A robot vehicle runs on two tracks made of one repeated piece, 300,000 a year. Positions are from the track's middle and from the line through its hinge pins.

- Hinge pitch 7.8 mm under tension; each joint bends at least 18 degrees inward round the wheels.
- Pin: 2 mm, 40.4 long under a head 3 across and 0.7 high. A 2.25 mm knurl, 3 long, lies under the head. Pupils must be able to drive it out and refit it.
- Wheels: two discs 47 mm across and 2.5 thick, inner faces at ±8.5. They must keep the track from wandering off.
- Sprocket: two toothed discs, 2.5 thick, centred at ±15.25. Their gaps seat a 4 mm round, and the teeth reach 3.3 mm above the line between two pins.
- The vehicle's side is 26.5 mm from the track's middle.
- Tension up to 72 N.
- Grips carpet and hard floor; grit must not pack under the teeth.

The link is hinge, chain and tyre at once. Acetal slides well on steel pins without grease, and the quantity suits a mould, parted on the plane of the pins with a side core from each edge.

Interlocking eyes, 4 mm across, fit the sprocket's seats. One row has 2.05 mm bores in which the knurl bites; the other turns freely at 2.2 mm. The free bore is set 0.1 mm inward, so the taut pitch is still 7.8. The free eyes' walls total about 25 mm² at the bore, so 72 N gives 3 MPa.

Horns on the inside run 0.7 mm from the wheel discs. The tooth pockets leave 0.9 mm each side, so the horns guide before a tooth rubs. The pockets are open right through, and each tooth pushes the grit out.

Outside, a cross cleat stands 1.6 mm above the tread to grip carpet. Acetal is slippery on smooth hard floor, so grip there is to be tested. The link is 44 mm wide, and its wings shield the pin's head.

The model, in CadQuery:

```python
"""Track link."""

import math

import cadquery as cq

SHEET = 2.5
PITCH = 7.8
TRACK_W = 44
TREAD_W = 36.6
EYE_R = 2
HINGE_GAP = 0.2
FIXED_EYES = [(2.6, 6.8), (11.8, 20.2)]  # from and to on each half; these carry the pin, and the teeth push on the outer ones
FREE_EYES = [(0, 2.4), (7, 11.6)]  # these turn on the next link's pin, with side play enough for the track to shift 2 between the sprocket and the next wheel
LINK_IN, LINK_OUT, WING_Y, WING_TOP = -1.7, 3, 2.2, 1
BAR_HALF = PITCH / 2 - EYE_R - HINGE_GAP
CLEAT_W, CLEAT_TOP, CLEAT_LEAN = 1.6, 4.6, 0.1
CLEAT_BACK = CLEAT_W - BAR_HALF
WINDOW_X, WINDOW_W = 9.3, 3
NOTCH_W, NOTCH_DEPTH = 3, 0.6  # three in the cleat: in the middle, and beside each window
RIB_X, RIB_W, RIB_TOP = (2.9, 6.3), 0.9, 3.5  # and one on each side of a tooth's pocket
POCKET_W, POCKET_TOP, POCKET_LEAD_IN = 4.3, 3.7, 0.4  # open behind the cleat, so that the tooth pushes dirt through; 0.9 of side play to the horns' 0.7
HORN_X, HORN_ROOT, HORN_TIP, HORN_H = 6.2, (3.2, 2 * BAR_HALF), (2, 2.4), 5
PIN_D = 2
PIN_L = 2 * FIXED_EYES[-1][1]
FIXED_BORE, FREE_BORE, BORE_LEAD_IN = PIN_D + 0.05, PIN_D + 0.2, 0.2  # the knurl bites in one outer eye; a pin that was driven out goes back from the other side
FREE_BORE_Y = (PITCH + PIN_D - FREE_BORE) / 2  # set in by its play, so that a taut track has the sprocket's pitch
SPROCKET_SPAN = 28
POCKET_X = (SPROCKET_SPAN + SHEET) / 2


def tooth_pocket():
    """Bares the outer eye for a tooth, runs out behind the cleat, and widens at its mouth."""
    eye, wall, mouth = -PITCH / 2, POCKET_W / 2, POCKET_W / 2 + POCKET_LEAD_IN
    diagonal = EYE_R * math.sqrt(0.5)
    half = [(mouth, -EYE_R), (mouth, LINK_IN), (wall, 0), (wall, POCKET_TOP)]
    outline = (
        cq.Workplane("XZ", origin=(POCKET_X, 0, 0))
        .polyline(half + [(-x, z) for x, z in reversed(half)])
        .close()
        .extrude(PITCH, both=True)
    )
    return (
        cq.Workplane("YZ", origin=(POCKET_X, 0, 0))
        .moveTo(eye + EYE_R, 0)
        .lineTo(-BAR_HALF - CLEAT_LEAN, POCKET_TOP)
        .lineTo(BAR_HALF, POCKET_TOP)
        .lineTo(BAR_HALF, -EYE_R)
        .lineTo(eye, -EYE_R)
        .threePointArc((eye + diagonal, -diagonal), (eye + EYE_R, 0))
        .close()
        .extrude(POCKET_W, both=True)
        .intersect(outline)
    )


def pin_holes():
    """Half of the link's two bores; the pin enters by a chamfer."""
    fixed, edge = FIXED_BORE / 2, PIN_L / 2
    free_bore = cq.Workplane("YZ").center(FREE_BORE_Y, 0).circle(FREE_BORE / 2).extrude(edge)
    return (
        cq.Workplane("XY", origin=(0, -PITCH / 2, 0))
        .polyline([(0, 0), (edge, 0), (edge, fixed + BORE_LEAD_IN), (edge - BORE_LEAD_IN, fixed), (0, fixed)])
        .close()
        .revolve(360, (0, 0, 0), (1, 0, 0))
        .union(free_bore)
    )


hinge, wing_root, edge, height = PITCH / 2, PIN_L / 2, TRACK_W / 2, LINK_OUT - LINK_IN
pocket, holes = tooth_pocket(), pin_holes()

# the cross bar
link = cq.Workplane("XY", origin=(0, -BAR_HALF, LINK_IN)).box(wing_root, 2 * BAR_HALF, height, centered=False)

# the wing at the track's edge shields the pin's head
link = link.union(
    cq.Workplane("XY", origin=(wing_root, -WING_Y, LINK_IN))
    .box(edge - wing_root, BAR_HALF + WING_Y, height, centered=False)
)

for way, eyes in ((-1, FIXED_EYES), (1, FREE_EYES)):
    for start, end in eyes:
        plane = cq.Workplane("YZ", origin=(start, 0, 0))
        link = link.union(
            plane.center(way * hinge / 2, LINK_IN + height / 2).rect(hinge, height).extrude(end - start)
        ).union(
            plane.center(way * hinge, 0).circle(EYE_R).extrude(end - start)
        )

# the cleat
link = link.union(
    cq.Workplane("YZ")
    .polyline([
        (-BAR_HALF, LINK_OUT),
        (CLEAT_BACK, LINK_OUT),
        (CLEAT_BACK - CLEAT_LEAN, CLEAT_TOP),
        (CLEAT_LEAN - BAR_HALF, CLEAT_TOP),
    ])
    .close()
    .extrude(edge)
)

for x in (*RIB_X, *[POCKET_X + side * (POCKET_W + RIB_W) / 2 for side in (-1, 1)]):
    link = link.union(
        cq.Workplane("YZ", origin=(x, 0, 0))
        .polyline([
            (CLEAT_BACK - CLEAT_LEAN, LINK_OUT),
            (BAR_HALF, LINK_OUT),
            (BAR_HALF - CLEAT_LEAN, RIB_TOP),
            (CLEAT_BACK - CLEAT_LEAN, CLEAT_TOP),
        ])
        .close()
        .extrude(RIB_W / 2, both=True)
    )

# the tread slopes down to the wing, and the cleat is notched
link = link.cut(
    cq.Workplane("XZ")
    .polyline([(TREAD_W / 2, CLEAT_TOP), (edge, WING_TOP), (edge, CLEAT_TOP)])
    .close()
    .extrude(PITCH, both=True)
)
for x in (0, WINDOW_X):
    link = link.cut(
        cq.Workplane("XZ", origin=(x, 0, CLEAT_TOP))
        .polyline([
            (-NOTCH_W / 2, 0),
            (NOTCH_DEPTH - NOTCH_W / 2, -NOTCH_DEPTH),
            (NOTCH_W / 2 - NOTCH_DEPTH, -NOTCH_DEPTH),
            (NOTCH_W / 2, 0),
        ])
        .close()
        .extrude(PITCH, both=True)
    )

# a horn guides the inner face of each wheel disc
link = link.union(
    cq.Workplane("XY", origin=(HORN_X, 0, LINK_IN))
    .rect(*HORN_ROOT)
    .workplane(offset=-HORN_H)
    .rect(*HORN_TIP)
    .loft()
)

link = link.cut(
    cq.Workplane("XY", origin=(WINDOW_X, CLEAT_BACK, 0))
    .box(WINDOW_W, hinge - EYE_R - CLEAT_BACK, 2 * CLEAT_TOP, centered=(True, False, True))
)
link = link.cut(pocket).cut(holes)

result = link.union(link.mirror("YZ"))
```
